A robot joint's cable passes through its motor, whose hollow shaft spins at up to 3600 rpm. The part wanted here shields the cable and tells the rear encoder how far the slow output has turned.

z = 0 at the output flange's inner floor:
- flange bore Ø17, 9.5 deep, to be bonded;
- motor shaft bore Ø19, from z = 30, inside the reducer, up to z = 114, must never be touched;
- plain bush Ø18.06 in the circuit board, z = 114.8 to 118.8;
- encoder ring, bore Ø17, from z = 119.6 to 122.6, fixed by an M2 set screw and removable from behind;
- cable Ø6 in a grommet and a bush, both made for a 15 mm hole.

It turns with the output, at 30 rpm at most, and carries no joint torque. It must not disturb the magnetic encoder. The yearly need is 360.

What counts is a straight, thin wall in a narrow gap: the shaft leaves Ø19 and the cable's fittings want Ø15. I turn the tube from 304, which is non-magnetic beside the encoder and stiff enough at this thickness; aluminium would bend three times as far.

The tube is 122.6 mm long and Ø18 outside, so it runs 0.5 mm clear of the shaft all round and turns in the board's bush. With the Ø15 bore the wall is 1.5 mm.

Both ends step down to Ø16.96. At the front, 9.5 mm of that goes into the flange's Ø17 bore with 0.02 mm of adhesive all round, and the shoulder stops it at the right depth. At the rear, 3 mm takes the encoder ring against the other shoulder, which sets the ring's height. The set screw bears on that step, so the ring comes off and the board can follow. Small chamfers help assembly.

The part in build123d (millimetres):

```python
"""Large output tube. The flange's inner floor, z = 0 in the brief, lies at z = -61 here; z points the same way."""

from types import SimpleNamespace as Sizes
from build123d import *

SEAM_GAP = 0.5
GLUE = 0.04
LARGE = Sizes(
    name="Large", r=58, wall=4, front=60.5, neck=62, neck_r=56, neck_wall=6.5, blend=12, rim=44.5, slant=13,
    band=11, spigot=98, spigot_bore=84, cup=110, ring_bore=107.6, seat=107, floor=7, cord=2, radial=4, radial_length=12,
    radial_angles=[90 * k + a for k in range(4) for a in (-12, 12)],
    gear_length=36, gear_flange=10, gear_nose=85, gear_output=66, gear_pilot=70, hub=26, wave=12,
    gear_pcd=98, gear_screws=12, gear_screw=4, gear_screw_length=25, output_pcd=48, output_screw=8, output_screw_length=16,
    sleeve=88, sleeve_flange=5, rib=10, stator=76, stator_length=38, magnet=51, magnet_seat=28,
    magnet_length=30, rotor_hub=18, boss=42, web=8, stator_lift=-4, winding_room=1, plate=4.5,  # its windings reach over both bearings' bosses
    bearing="6805", bearing_bore=25, bearing_d=37, bearing_width=7, bearing_split=28.8,
    shaft_end=23, shaft_bore=19, tube=18, plate_rim=2.5, plate_hub=74,
    pillar=3, pillar_flats=5, pillar_pcd=82, pillar_low=24, pillar_high=10,
    star_tip=30, star_root=22, star_thick=3, solenoid=(14, 16, 10.5), solenoid_at=26.5, pin=5, solenoid_screw=3, solenoid_pitch=24,
    clutch=Sizes(d=37, hub=28, flat=0.8, flange=2.5, lining=1, washer=1.5, spring=3, free=5, newtons=150),
    encoder=36, board=100, lead_at=33, lead_hole=5, lead=1.9, cable=6, plug_at=40, bus_poles=8, bus_front=13, pegs=(-2.35, 2.35), aside=3.5,
    phases=Sizes(at=(8.4, 39.5), pitch=3, body=(12.5, 12.7, 7.4), plug=8, notch=(19.5, 34), pegs=(0,), kind="Micro-Fit 3.0", rating="two 8.5 A contacts a phase"),
    cap_top=75, cap_wall=3, cap_edge=4, groove=2.4, groove_pitch=5, ratio=120, rated=125, peak=150,
    grams=dict(case=900, output=380, wave=220, stator=690, rotor=255, solenoid=18), motor="420 W 1.35 Nm continuous, stack of 30, to 4000 rpm", gear="25")
SMALL = Sizes(
    name="Small", r=39, wall=3.5, front=50, neck=42, neck_r=37.5, neck_wall=5.5, blend=8, rim=28.5, slant=16,
    band=9.5, spigot=64, spigot_bore=53, cup=73, ring_bore=71.4, seat=70, floor=5, cord=1.5, radial=3, radial_length=10,
    radial_angles=[60 * k + 30 for k in range(6)],
    gear_length=26, gear_flange=6.5, gear_nose=55, gear_output=40, gear_pilot=44, hub=15, wave=8,
    gear_pcd=64, gear_screws=8, gear_screw=3, gear_screw_length=16, output_pcd=27, output_screw=4, output_screw_length=12,
    sleeve=57, sleeve_flange=3.5, rib=8, stator=48, stator_length=19, magnet=27, magnet_seat=17.5,
    magnet_length=13, rotor_hub=13, boss=None, web=7, stator_lift=2, winding_room=1.5, plate=6.5,
    bearing="6802", bearing_bore=15, bearing_d=24, bearing_width=5, bearing_split=17.9,
    shaft_end=13.5, shaft_bore=11, tube=10, plate_rim=2.5, plate_hub=46,
    pillar=2.5, pillar_flats=4, pillar_pcd=52, pillar_low=20, pillar_high=10,
    star_tip=18.5, star_root=13, star_thick=2, solenoid=(10, 11, 8), solenoid_at=16.5, pin=3, solenoid_screw=2, solenoid_pitch=17,
    clutch=Sizes(d=22, hub=17, flat=0.6, flange=1.5, lining=0.5, washer=1, spring=2, free=3.5, newtons=50),
    encoder=22, board=67, lead_at=20.3, lead_hole=3.2, lead=1.2, cable=3.5, plug_at=27, bus_poles=4, bus_front=6.5, pegs=(0,), aside=0.5,
    phases=Sizes(at=(4, 26), pitch=2.5, body=(11.5, 9.9, 6.1), plug=2.5, notch=(8.5, 22), pegs=(), kind="JST XH", rating="one 3 A contact a phase"),
    cap_top=57, cap_wall=2.5, cap_edge=3, groove=1.8, groove_pitch=4, ratio=100, rated=14, peak=28,
    grams=dict(case=335, output=130, wave=55, stator=150, rotor=35, solenoid=6), motor="100 W 0.32 Nm", gear="14")
BOARD = 1.6
READ_HEAD = 1.5
AIR_GAP = 0.5
TUBE_WALL = 1.5
WAVE_WASHER = 0.5
LIP = 1.5
RING_HIGH = 3
BUS_PITCH = 3
for j in LARGE, SMALL:  # heights along the joint's axis
    j.z_cup = -j.front - SEAM_GAP - j.band
    j.z_output = j.z_cup + j.band + j.floor
    j.z_gear = j.z_output + j.gear_length
    j.z_rib = j.z_gear + j.sleeve_flange
    j.z_bearing = j.z_gear + 2 + LIP + WAVE_WASHER
    j.z_web = j.z_gear + 2 + j.web
    j.z_stator = j.z_web + j.stator_lift
    j.z_rotor = j.z_stator + (j.stator_length - j.rotor_hub) / 2  # where its hub lies on the shaft's collar
    j.z_pilot = j.z_stator + j.stator_length + j.winding_room
    j.z_sleeve = j.z_pilot + 1.5
    j.z_plate = j.z_pilot + j.plate
    j.z_rear_bearing = j.z_plate - LIP - j.bearing_width
    j.z_star = j.z_plate + j.solenoid[2] + 1.5
    j.z_clutch = j.z_star - j.clutch.lining - j.clutch.spring - 2 * j.clutch.washer
    j.z_hub = j.z_star + j.star_thick + j.clutch.lining + j.clutch.flange
    j.z_board = j.z_sleeve + j.plate_rim + j.pillar_low
    j.z_ring = j.z_board + BOARD + READ_HEAD + AIR_GAP
    j.z_boss = j.z_board + BOARD + j.pillar_high
    j.offset = j.neck - j.z_cup  # from one joint's axis to the next neck's
    j.stroke = j.star_thick + 0.7  # of the brake's pin
    j.header = BUS_PITCH * j.bus_poles / 2 + 3.7
    j.bus_line = (j.encoder + j.header) / 2 + 0.7  # how far from the axis the bus plugs lie
    j.gap = (j.sleeve / 2 + j.r - j.wall) / 2  # the loom's way between motor and wall


def outline(points, plane=Plane.XY):
    """A sketch through corners (u, v); a third number chamfers that corner, or rounds it if negative."""
    with BuildSketch(plane) as sketch:
        with BuildLine():
            Polyline(*[p[:2] for p in points], close=True)
        make_face()
        for u, v, size in (p for p in points if len(p) > 2):
            corner = sketch.vertices().sort_by_distance((u, v, 0))[0]
            chamfer(corner, size) if size > 0 else fillet(corner, -size)
    return sketch.sketch


def turned(points):
    """Half the section of a round piece, from corners (diameter, z)."""
    return outline([(d / 2, *rest) for d, *rest in points], Plane.XZ)


j = LARGE

bore, z0, z1 = j.tube - 2 * TUBE_WALL, j.z_cup + j.band, j.z_ring + RING_HIGH
with BuildPart() as tube:
    revolve(turned([(bore, z0), (j.tube - 1 - GLUE, z0, 0.3), (j.tube - 1 - GLUE, j.z_output + 2.5), (j.tube, j.z_output + 2.5), (j.tube, j.z_ring),
                    (j.tube - 1 - GLUE, j.z_ring), (j.tube - 1 - GLUE, z1, 0.3), (bore, z1)]), Axis.Z)

result = tube.part
```
